- Lower housing of a four-pocket sandwich maker: carries the hot plate, front grip, front feet and mains connection. 100,000 a year.
- Datum: centre of the plate's rim plane, y rearward, z up. Table at z −56.
- Plate 225 x 238, underside z −7.5, 200 °C; heater down to −19.5.
- Plate mounts: screws (±78, 109), seats z −20.5. Mica washers, bore 3.2, at (±76.5, −124.5), underside −13.5.
- Handle cover screws (±40, −170.5), (±89.5, −132), seats −5.5. Shield screws (±75, ±35), seats −27.5.
- Hinge axis y 129, z 0; pin heads end at x ±46.6 and must be covered.
- Four hinge gussets under the plate, 2.7 thick, at x −43.6, −38.2, 27.6 and 34.6, hang to z −16.5 from y 102 to 123.
- Latch, 32 wide, hooks under z −10 at y −179 with 60 N.
- Below: cover screws (±35, 77), seats −50; terminal block pegs (−10, 81) and (−10, 91); 6.5 mm cord at x 22, z −42, in a grommet for a 10 mm hole, clamp screws 17 apart at y 102.
- Front pads 12 across, at (±86, −107).
- Fat and crumbs get in.

The shell sits near a 200 °C plate and holds mains terminals, so it is flame-retardant PBT-GF30. Injection moulding forms every seat in one shot. The wall is 2.2 mm, with at least 1° of draft on the skin and 0.6° on the well, posts and ribs.

The terminals go in a well that opens downward, roofed at z −34, so spills from the plate run over it. A collar round the wires' hole stands 3.3 mm above the roof's upper face. Three drains empty the trough behind the rear guard rib, and ten slots in the belly let air in.

The mounts sit in notches of that guard, which key them against turning. Spigots on crossed ribs carry the mica washers with little contact.

The latch's ledge is a 4 mm step in the recess wall. Its face looks down, so the lower mould half forms it without a slide. At 60 N it sees about 7 MPa.

Two cheeks at x ±48.4 stand about 0.7 mm outside the pin heads, so a pin cannot work out.

The model, in FreeCAD:

```python
"""Base shell."""

from math import cos, radians, sin, sqrt, tan

import FreeCAD as App
import Part
from FreeCAD import Vector

HEIGHT = 56
PLATE_WALL = 2.5
LAND = -5
FLOOR = -10
UNDER, BACK = LAND - PLATE_WALL, FLOOR - PLATE_WALL
REAR_TABS = [(s * 78, 124) for s in (-1, 1)]
TONGUES = [(s * 76.5, -124.5) for s in (-1, 1)]
MICA_BORE, MICA_D, MICA_T = 3.2, 7, 6  # a washer on a spigot of the shell carries each tongue
MOUNT_L = 15
MOUNT_W = 7.6
MOUNT_Z = -20.5
MOUNT_SCREWS = [(x, y - MOUNT_L) for x, y in REAR_TABS]
HINGE_Y, BARREL_R, BARREL_L, KNUCKLE_END, END_PLAY = 129, 5, 36, 45, 0.8
EYE_WALL = 2.8
GUSSET_T = 2.7
GUSSET_Z = -16.5
EYE_WALLS = [-KNUCKLE_END + EYE_WALL / 2, -BARREL_L - END_PLAY - EYE_WALL / 2, BARREL_L - 3 * EYE_WALL, BARREL_L - EYE_WALL / 2]
WALL, DRAFT, RIB, RIB_DRAFT = 2.2, 1, 1.3, 0.6
HALF_W, NOSE, ARCH_R, ARCH_CORNER, REAR_CORNER = 116, -186, 165, 60, 32
BASE_REAR, LIP_INSET, LIP_BACK = 137, 0.4, 2.2
HANDLE_TOP, RIM, LIP_Z, STEP_Y = -1.5, -8.5, -12, -119.5
SIDE_SLOPE, LEAN, BELLY, BELLY_Y, BELLY_R, EDGE_R = 21, 6.5, -42, 10, 700, 12
GRIP_HALF, GRIP_REAR, GRIP_END, GRIP_FRONT, GRIP_R, GRIP_NOTCH = 67, -132, -146, -167, 6, 114
GRIP_SPLAY, GRIP_DRAFT, GRIP_EDGE, SCOOP_Z, SCOOP_SLOPE = 8, 1.5, 3, -13, 39
POST_D = 5.8
PILOT = 2.4
LEGS, LEG_D, LEG_SLOPE, PAD_D, PAD_H = [(s * 86, -107) for s in (-1, 1)], 15, 8, 12, 2
SOLE = -HEIGHT + PAD_H / 2
CHEEK_X = 48.4
CHEEK_T = 2.4
GUARD_Y, GUARD_Z = 117, BACK - 1.5  # finger guard behind the plate
VENT_W, VENT_L, VENT_PITCH, VENTS = 2.5, 24, 10, 10  # in the base, under its shield
DRAIN_L, DRAIN_PITCH, DRAINS = 12, 68, 3  # they empty the trough behind the guard
COVER_T = 3
COVER_GAP = 0.25
COVER_BACK, GROWTH = HANDLE_TOP - COVER_T, 1  # the cover stands back by what the hot plate grows in length
GRIP_SCREWS, CORNER_SCREWS = [(s * 40, -170.5) for s in (-1, 1)], [(s * 89.5, -132) for s in (-1, 1)]
COVER_SCREWS, COVER_BOSS = GRIP_SCREWS + CORNER_SCREWS, COVER_BACK - 1  # its bosses stand on the shell's posts
HANDLE_RIBS = [(55, -168, RIB, 30, COVER_BACK), (93, CORNER_SCREWS[0][1], 50, RIB, LIP_Z)]  # x, y, width, length, top
RECESS_W, LEDGE_Y, LEDGE_Z, LEDGE_DEPTH = 35, -179, -10, 4
PIVOT_Y = -177
SHIELD_Z = -27.5
SHIELD_SCREWS = [(s * 75, t * 35) for s in (-1, 1) for t in (-1, 1)]
WELL_W, WELL_L, WELL_Y, WELL_R, WELL_WALL, WELL_ROOF = 90, 50, 90, 12, 2, -34
STORE_T = 3
STORE_TOP, STORE_BOSS = SOLE + STORE_T, SOLE + STORE_T + 2
STORE_SCREWS = [(s * 35, 77) for s in (-1, 1)]
CORD_D, CORD_X, CORD_Z, CORD_HOLE = 6.5, 22, -42, 10
CLAMP_Y = 102
CLAMP_SPAN = 17
CORD_BITE = 0.75
CLAMP_Z = CORD_Z - CORD_D / 2
CLAMP_SCREWS = [(CORD_X + s * CLAMP_SPAN / 2, CLAMP_Y) for s in (-1, 1)]
BLOCK_X = -10
BLOCK_Y = 86
BLOCK_H = 14
POLE_PITCH = 10
PEG_D = 3
BLOCK_PEGS = [(BLOCK_X, BLOCK_Y + s * POLE_PITCH / 2) for s in (-1, 1)]
COLLAR_AT, COLLAR_BORE, COLLAR_D, COLLAR_TOP = (-28, 107), 7, 10, -28.5
WELL_REAR = WELL_Y + WELL_L / 2 + (CORD_Z - STORE_TOP) * tan(radians(RIB_DRAFT))


def loft(*sections):
    """A ruled solid through outlines, each given after its height."""
    wires = [wire.translated(Vector(0, 0, z)) for z, wire in sections]
    return Part.makeLoft(wires, True, True)


def corner(centre, r, start, end):
    """Three points of the arc round a centre from one direction to another."""
    return [centre + start * r, centre + (start + end).normalize() * r, centre + end * r]


def rounded(arcs):
    """A closed outline of arcs, each given by three points, with lines across the gaps."""
    edges = []
    for arc, following in zip(arcs, arcs[1:] + arcs[:1]):
        edges.append(Part.Arc(*arc).toShape())
        if (following[0] - arc[2]).Length > 1e-6:
            edges.append(Part.LineSegment(arc[2], following[0]).toShape())
    return Part.Wire(edges)


def arched(apex, centre, front, front_r, rear, rear_r, splay=0):
    """A symmetric outline with an arch in front, given by the centres and radii of its right corners."""
    side = Vector(cos(radians(splay)), sin(radians(splay)), 0)
    spring = (front - Vector(0, centre, 0)).normalize()
    right = [corner(front, front_r, spring, side), corner(rear, rear_r, side, Vector(0, 1, 0))]
    left = [[Vector(-v.x, v.y, 0) for v in reversed(arc)] for arc in reversed(right)]
    arch = [left[-1][2], Vector(0, apex, 0), right[0][0]]
    return rounded([arch] + right + left)


def rectangle(x, y, w, l, r=0):
    """The outline of a rectangle, with round corners if r is given."""
    if not r:
        signs = [(-1, -1), (1, -1), (1, 1), (-1, 1), (-1, -1)]
        return Part.makePolygon([Vector(x + s * w / 2, y + t * l / 2, 0) for s, t in signs])
    ways = [Vector(0, -1, 0), Vector(1, 0, 0), Vector(0, 1, 0), Vector(-1, 0, 0)]
    arcs = []
    for start, end in zip(ways, ways[1:] + ways[:1]):
        out = start + end
        arcs.append(corner(Vector(x + out.x * (w / 2 - r), y + out.y * (l / 2 - r), 0), r, start, end))
    return rounded(arcs)


def block(x, y, w, l, z0, z1, draft=DRAFT, r=0):
    """A block w x l at z0 that narrows toward z1 by its draft, or widens if that is negative."""
    grow = -abs(z1 - z0) * tan(radians(draft))
    return loft(
        (z0, rectangle(x, y, w, l, r)),
        (z1, rectangle(x, y, w + 2 * grow, l + 2 * grow, r + grow if r else 0)),
    )


def cones(spots, d, z0, z1, draft=DRAFT):
    """Round bosses or core pins, d across at z0, that widen toward z1."""
    ends = [d / 2, d / 2 + abs(z1 - z0) * tan(radians(draft))][:: 1 if z1 > z0 else -1]
    return Part.makeCompound([Part.makeCone(*ends, abs(z1 - z0), Vector(x, y, min(z0, z1))) for x, y in spots])


def plan(rear, inset=0, nose=NOSE):
    """A shell seen from above: an arch, straight sides and round rear corners."""
    centre = nose + ARCH_R
    x = HALF_W - ARCH_CORNER
    front = Vector(x, centre - sqrt((ARCH_R - ARCH_CORNER) ** 2 - x**2), 0)
    back = Vector(HALF_W - REAR_CORNER, rear - REAR_CORNER, 0)
    return arched(nose + inset, centre, front, ARCH_CORNER - inset, back, REAR_CORNER - inset)


def grip(grow=0, rear=GRIP_REAR):
    """The finger opening of a handle."""
    splay = radians(GRIP_SPLAY)
    rise = GRIP_END - GRIP_FRONT
    arch_r = (GRIP_HALF**2 + rise**2) / (2 * rise)
    centre = GRIP_FRONT + arch_r
    # the front corner touches the arch and the splayed side
    across = GRIP_HALF * cos(splay) + (GRIP_END - centre) * sin(splay) - GRIP_R
    along = -sqrt((arch_r - GRIP_R) ** 2 - across**2)
    front = Vector(across * cos(splay) - along * sin(splay), centre + across * sin(splay) + along * cos(splay), 0)
    y = rear - GRIP_R
    back = Vector(GRIP_HALF - (y - GRIP_END) * tan(splay) - GRIP_R / cos(splay), y, 0)
    return arched(GRIP_FRONT - grow, centre, front, GRIP_R + grow, back, GRIP_R + grow, GRIP_SPLAY)


def cover_outline(grow=0):
    """The cover lies flush between the handle's wall and the lip of its finger opening."""
    inset = WALL + COVER_T * tan(radians(SIDE_SLOPE)) + 2 * COVER_GAP
    openings = [
        rectangle(0, STEP_Y - GROWTH + grow + 150, 300, 300),
        grip(1 + COVER_GAP - grow),
        rectangle(0, GRIP_REAR, GRIP_NOTCH - 2 * grow, 2 * (WALL + 0.6 - grow), 1),
        rectangle(0, PIVOT_Y - grow - 10, RECESS_W - 2 * grow, 20, 1.5 - grow),
    ]
    face = Part.Face(plan(BASE_REAR, inset - grow, NOSE - 0.3))
    for wire in openings:
        face = face.cut(Part.Face(wire))
    return face


def hull(inset):
    """The outside of the base as a solid, or what lies inset under its skin."""
    deep = BELLY - 3
    slope, side = tan(radians(SIDE_SLOPE)), inset / cos(radians(SIDE_SLOPE))
    belly = Part.makeCylinder(
        BELLY_R - inset, 2 * (HALF_W + 1), Vector(-HALF_W - 1, BELLY_Y, BELLY + BELLY_R), Vector(1, 0, 0)
    )
    body = loft(
        (HANDLE_TOP, plan(BASE_REAR, side)),
        (deep, plan(BASE_REAR, side + (HANDLE_TOP - deep) * slope).translated(Vector(0, -LEAN, 0))),
    ).common(belly)
    bottom = min(body.Faces, key=lambda f: f.CenterOfMass.z)
    body = body.makeFillet(EDGE_R - inset, bottom.Edges)
    if not inset:
        body = body.fuse(lip())
    # the finger opening, whose rear wall slopes away into a scoop
    knee = SCOOP_Z + inset / 2
    steps = (
        (HANDLE_TOP, GRIP_DRAFT, 0),
        (knee, GRIP_DRAFT, 0),
        (deep, 2 * GRIP_DRAFT, (knee - deep) / tan(radians(SCOOP_SLOPE))),
    )
    body = body.cut(
        loft(*[(z, grip(inset + (HANDLE_TOP - z) * tan(radians(draft)), GRIP_REAR + back)) for z, draft, back in steps])
    )
    underside = max([f for f in body.Faces if isinstance(f.Surface, Part.Cylinder)], key=lambda f: f.Area)
    opening = min(underside.Wires, key=lambda w: w.Length)
    body = body.makeFillet(GRIP_EDGE - inset, opening.Edges)
    body = body.fuse(cones(LEGS, LEG_D - 2 * inset, SOLE + 1.3 * inset, LIP_Z - 8, LEG_SLOPE))
    # the well, open below
    if not inset:
        body = body.fuse(block(0, WELL_Y, WELL_W, WELL_L, STORE_TOP, SHIELD_Z, -RIB_DRAFT, WELL_R))
    grow = inset - WELL_WALL
    body = body.cut(
        block(0, WELL_Y, WELL_W + 2 * grow, WELL_L + 2 * grow, STORE_TOP, WELL_ROOF + inset, RIB_DRAFT, WELL_R + grow)
    )
    # the latch's recess, and the deeper one under its ledge
    return body.cut(
        block(0, LEDGE_Y + inset - 10, RECESS_W + 2 * inset, 20, HANDLE_TOP + 1, BELLY, -DRAFT)
    ).cut(
        block(0, LEDGE_Y + LEDGE_DEPTH + inset - 10, RECESS_W + 1 + 2 * inset, 20, LEDGE_Z + inset, BELLY, -DRAFT)
    )


def lip():
    """The band round the rim, which runs out in the handle."""
    top, rear = HANDLE_TOP - 0.5, BASE_REAR - LIP_BACK + LIP_INSET
    band = loft(
        (top, plan(rear, LIP_INSET, NOSE + 7)),
        (LIP_Z, plan(rear, LIP_INSET + (top - LIP_Z) * tan(radians(DRAFT)), NOSE + 7)),
    )
    bottom = min(band.Faces, key=lambda f: f.CenterOfMass.z)
    return band.makeFillet(1.5, bottom.Edges)


def profile(points, half):
    """A prism across the base, half to each side, through points given as y, z."""
    wire = Part.makePolygon([Vector(-half, y, z) for y, z in points + points[:1]])
    return Part.Face(wire).extrude(Vector(2 * half, 0, 0))


def above_rim():
    """What lies above the rim behind the handle, where the plate shows."""
    return profile([(STEP_Y + 0.3, RIM), (250, RIM), (250, 0), (STEP_Y, 0)], 200)


def shell(inside):
    """A hollow shell with screw posts, ribs and finger guard."""
    posts = [(MOUNT_SCREWS, MOUNT_Z), (COVER_SCREWS, COVER_BOSS), (SHIELD_SCREWS, SHIELD_Z)]
    fittings = Part.makeCompound(
        [post for spots, top in posts for post in cones(spots, POST_D, top, SOLE, RIB_DRAFT).Solids]
    )
    for s in (-1, 1):
        for x, y, w, l, top in HANDLE_RIBS:
            fittings = fittings.fuse(block(s * x, y, w, l, top, BELLY, -RIB_DRAFT))
    # a spigot on crossed ribs for each mica washer
    fittings = fittings.fuse(cones(TONGUES, MICA_BORE - 0.4, UNDER - MICA_T / 2, BELLY, RIB_DRAFT))
    for x, y in TONGUES:
        for w, l in ((MICA_D + 1, RIB), (RIB, MICA_D + 1)):
            fittings = fittings.fuse(block(x, y, w, l, UNDER - MICA_T, BELLY, -RIB_DRAFT))
    fittings = fittings.fuse(block(0, GUARD_Y, 2 * HALF_W, RIB, GUARD_Z, BELLY, -RIB_DRAFT))
    for x0, x1 in (EYE_WALLS[:2], EYE_WALLS[2:]):  # notches for the gussets
        fittings = fittings.cut(block((x0 + x1) / 2, GUARD_Y, x1 - x0 + GUSSET_T + 3, 4, GUSSET_Z - 1.5, RIM, -3))
    for x, _ in REAR_TABS:  # notches that carry and key the plate mounts
        fittings = fittings.cut(block(x, GUARD_Y, MOUNT_W + 0.4, 4, MOUNT_Z, RIM, -DRAFT))
    for part in inside:
        fittings = fittings.fuse(part)
    for spots, top in posts:
        fittings = fittings.cut(cones(spots, PILOT, top, SOLE, -RIB_DRAFT))
    fittings = fittings.common(hull(WALL / 2))

    cover = cover_outline(COVER_GAP).translated(Vector(0, 0, COVER_BACK)).extrude(Vector(0, 0, COVER_T + 1))
    return hull(0).cut(hull(WALL)).cut(above_rim()).cut(cover).fuse(fittings)


cheek = profile(
    [(HINGE_Y - 8, RIM), (HINGE_Y + 5, RIM), (HINGE_Y + 4.5, BARREL_R), (HINGE_Y - 7, BARREL_R)], HALF_W
)
cheek = cheek.makeFillet(4, [e for e in cheek.Edges if e.Length > HALF_W and e.CenterOfMass.z > 0])
roots = [block(s * CHEEK_X, HINGE_Y, CHEEK_T, 16, RIM, BELLY, -RIB_DRAFT) for s in (-1, 1)]
p = shell(roots)
for s in (-1, 1):  # the cheeks cover the hinge pins' heads
    p = p.fuse(cheek.common(block(s * CHEEK_X, HINGE_Y, CHEEK_T, 30, RIM, BARREL_R + 1, RIB_DRAFT)))
vent_r, vent_half = VENT_W / 2, (VENT_L - VENT_W) / 2
vent = rounded(
    [
        [Vector(vent_r, vent_half, 0), Vector(0, vent_half + vent_r, 0), Vector(-vent_r, vent_half, 0)],
        [Vector(-vent_r, -vent_half, 0), Vector(0, -vent_half - vent_r, 0), Vector(vent_r, -vent_half, 0)],
    ]
)
vent = Part.Face(vent).extrude(Vector(0, 0, 2 * WALL))
p = p.cut(
    Part.makeCompound(
        [vent.translated(Vector((i - (VENTS - 1) / 2) * VENT_PITCH, BELLY_Y, BELLY - 1)) for i in range(VENTS)]
    )
)
for i in range(DRAINS):
    x = (i - (DRAINS - 1) / 2) * DRAIN_PITCH
    p = p.cut(block(x, GUARD_Y + RIB + VENT_W / 2, DRAIN_L, VENT_W, MOUNT_Z, BELLY, RIB_DRAFT, 1))
p = p.cut(cones(LEGS, PAD_D + 0.4, SOLE + PAD_H / 2, SOLE, 5))
# in the well: the cord's saddle, posts, the block's pegs, the wires' collar and the grommet's notch
p = p.fuse(block(CORD_X, CLAMP_Y, CLAMP_SPAN, 2, CORD_Z + CORD_D / 2 - CORD_BITE, WELL_ROOF, -DRAFT))
for spots, end in ((CLAMP_SCREWS, CLAMP_Z), (STORE_SCREWS, STORE_BOSS)):
    p = p.fuse(cones(spots, POST_D, end, WELL_ROOF, RIB_DRAFT))
    p = p.cut(cones(spots, PILOT, end, WELL_ROOF, -RIB_DRAFT))
p = p.fuse(cones(BLOCK_PEGS, PEG_D, WELL_ROOF - 0.7 * BLOCK_H, WELL_ROOF, RIB_DRAFT))
p = p.fuse(cones([COLLAR_AT], COLLAR_D, COLLAR_TOP, WELL_ROOF + 1))
p = p.cut(cones([COLLAR_AT], COLLAR_BORE, WELL_ROOF, COLLAR_TOP))
notch_h, notch_half = CORD_Z - STORE_TOP, CORD_HOLE / 2 + 0.2
notch_top = notch_half - notch_h * tan(radians(1.5 * DRAFT))
notch_y = WELL_REAR + WALL + 1
notch = Part.makePolygon(
    [
        Vector(CORD_X - notch_half, notch_y, CORD_Z - notch_h),
        Vector(CORD_X + notch_half, notch_y, CORD_Z - notch_h),
        Vector(CORD_X + notch_top, notch_y, CORD_Z),
        Vector(CORD_X - notch_top, notch_y, CORD_Z),
        Vector(CORD_X - notch_half, notch_y, CORD_Z - notch_h),
    ]
)
p = p.cut(
    Part.makeCylinder(CORD_HOLE / 2, 2 * (WALL + 1), Vector(CORD_X, notch_y, CORD_Z), Vector(0, -1, 0)).fuse(
        Part.Face(notch).extrude(Vector(0, -2 * (WALL + 1), 0))
    )
)

result = p.removeSplitter()
Part.show(result)
```
